Two bars tie the sides of a machine base together under its deck, one near the front and one further back. I want a single drawing for both. Datum: the deck's underside at mid-width; x across, z up.

Each side wall has a ledge from x = ±298 outward, its underside at z −6, with two M5 screws coming down at x ±305.5, 15 mm apart front to back. The walls' ribs begin at ±330. From above come M4 screws at x ±78, ±89.5, ±136, ±182.5 and ±194, and 6 mm dowels at ±158 locate the deck. The front panel is drawn on from behind by M4 screws through the bar at x −280, −60, 60 and 290, z −10.

Two loaded tables can each bring 120 N at once, at x = −136 and 136, and the deck should sink no more than 0.3 mm there. 600 a year.

Stiffness decides the section. With 120 N at each table, 169.5 mm in from the ends of a 611 mm span, a 30 by 25 mm aluminium bar sinks 120 × 169.5² × (3 × 611 − 4 × 169.5) / (6 × 69 000 × 39 060) = 0.25 mm. At 20 mm high it would be 0.48, too much. Stress is no issue at 7 MPa.

So it is 6061 flat bar, sawn to 650 mm, which leaves 5 mm to the rib at each end. The ends are stepped 6 mm down on the mill, so that the bar hooks under the ledges while its top carries the deck. Two M5 threads in each step keep the joint from turning.

All the M4 threads for both positions are in every bar; a few unused holes cost less than a second part number. The panel's screws pass through plain 4.5 mm cross holes, and the dowel holes are reamed tight. It lies hidden in the base and stays bare.

CAD program (CadQuery, mm):

```python
"""Cross member."""

import cadquery as cq

PITCH = {3: 0.5, 4: 0.7, 5: 0.8, 6: 1.0, 8: 1.25}  # ISO 261 coarse
CLEARANCE = {3: 3.4, 4: 4.5, 5: 5.5, 6: 6.6, 8: 9}  # ISO 273 medium
PRESS_FIT = -0.01
BASE_W = 680
WEB = 8  # thickness of the deck
LEDGE_W = 42
LEDGE_T = 6
CROSS_W = 30
CROSS_H = 25
CROSS_L = 650
CROSS_SCREW_X, CROSS_SCREW_Y = 305.5, (-7.5, 7.5)
PANEL_SCREW_X, PANEL_SCREW_Z = (-280, -60, 60, 290), -18
DECK_REAR_V = 58
DECK_DOWEL_X = 158
Y_X = (-136, 136)
END_SCREW_V = 46.5


def drill(body, z, points, d, depth):
    top = body.faces(">Z").workplane(offset=z, origin=(0, 0, 0))
    return top.pushPoints(points).hole(d, depth)


def tap(body, z, points, m, depth):
    body = drill(body, z, points, m, depth)
    return drill(body, z, points, m - PITCH[m], depth + 2 * PITCH[m])


def beside_y_units(v):
    return [x + side * v for x in Y_X for side in (-1, 1)]


bar = (
    cq.Workplane("XY")
    .rect(BASE_W - 2 * LEDGE_W - 1, CROSS_W)
    .extrude(-CROSS_H)
    .union(
        cq.Workplane("XY")
        .workplane(offset=-CROSS_H)
        .rect(CROSS_L, CROSS_W)
        .extrude(CROSS_H - LEDGE_T)
    )
)
bar = tap(bar, -LEDGE_T, [(end * CROSS_SCREW_X, y) for end in (-1, 1) for y in CROSS_SCREW_Y], 5, 12)
bar = tap(bar, 0, [(x, 0) for x in (*Y_X, *beside_y_units(END_SCREW_V), *beside_y_units(DECK_REAR_V))], 4, 10)
bar = bar.cut(
    cq.Workplane("XZ")
    .pushPoints([(x, PANEL_SCREW_Z + WEB) for x in PANEL_SCREW_X])
    .circle(CLEARANCE[4] / 2)
    .extrude(CROSS_W, both=True)
)
bar = drill(bar, 0, [(side * DECK_DOWEL_X, 0) for side in (-1, 1)], 6 + PRESS_FIT, CROSS_H)

result = bar
```
